The dispenser's left upper arm and forearm meet at an elbow that must turn without play, because any play shows up at the nozzle. Design the pin that joins them.

From below upwards:
- 0 to 8 mm: two ball bearings, bore 5, inner rings 7.6 mm outside. Their outer rings sit in the forearm.
- 8 to 16.5 mm: the upper arm, with a 5 mm bore. Its lower end is a spigot that bears on the upper inner ring.

The inner rings must be held tight to the upper arm, while the outer rings stay free. The lift's whole weight, 10 N, may come to rest on the forearm's end, 84 mm away. The joint is wiped with ethanol, seen from above, and taken apart for service with hand tools. We need 300 a year.

To leave no play between them, the pin has to clamp both inner rings and the upper arm into one stack. That makes it a shoulder screw with its head below and a dome nut on top, which looks clean and wipes easily.

The shank is 4.99 mm, a sliding fit in the 5 mm bores. It is 15.2 mm long in a stack of 16.5, so the nut pulls on the arm and never on the shoulder. A relief of 3.1 mm, 1.3 long, brings the M4 thread out just at the arm's top; 4.2 mm of thread enters the nut. The head is 7.5 mm wide, a little less than the inner ring, so it cannot touch the outer one.

With 10 N at 84 mm the joint is tipped by 840 N mm. Over the ring's radius of 3.8 mm that adds 221 N of pull, or 29 MPa in the relief.

It is turned from stainless 303, with a 2.5 mm hexagon broached into the head.

CAD program (build123d, mm):

```python
"""Left elbow pin. z = 0 is the head's underside; the lower bearing, the brief's 0 mm, starts at z = 3."""

from build123d import *

DOWN = (0, 0, -1)
RIGHT = (1, 0, 0)
REAR = (0, 1, 0)
STANDING, HANGING = (Align.CENTER, Align.CENTER, Align.MIN), (Align.CENTER, Align.CENTER, Align.MAX)
ELBOW_PINS = {-1: [(7.5, 3), (4.99, 15.2), (3.1, 1.3), (4, 4.2)], 1: [(5.6, 3), (3.99, 15.4), (2.3, 1.1), (3, 3)]}
KEY, KEY_DEEP, TURN_CHAMFER = 2.5, 2, 0.3


def facing(way, points, level=None):
    """Places on a face that looks that way; the level completes points that are given in the face."""
    axis = [abs(part) for part in way].index(1)
    spots = [point if level is None else (*point[:axis], level, *point[axis:]) for point in points]
    return [Plane(spot, x_dir=REAR if axis == 0 else RIGHT, z_dir=way).location for spot in spots]


def bore(d, depth):
    Cylinder(d / 2, depth, align=HANGING, mode=Mode.SUBTRACT)


side = -1
steps = ELBOW_PINS[side]
key = True

with BuildPart() as pin:
    level = 0
    for d, length in steps:
        with Locations((0, 0, level)):
            Cylinder(d / 2, length, align=STANDING)
        level += length
    rims = pin.edges().filter_by(GeomType.CIRCLE).group_by(Axis.Z)
    chamfer(rims[0] + rims[-1], TURN_CHAMFER)
    if key:
        with BuildSketch():
            RegularPolygon(KEY / 2, 6, major_radius=False)
        extrude(amount=KEY_DEEP, mode=Mode.SUBTRACT)
        with Locations(facing(DOWN, [(0, 0, 0)])):
            bore(KEY, KEY_DEEP + 0.3)

result = pin.part
```
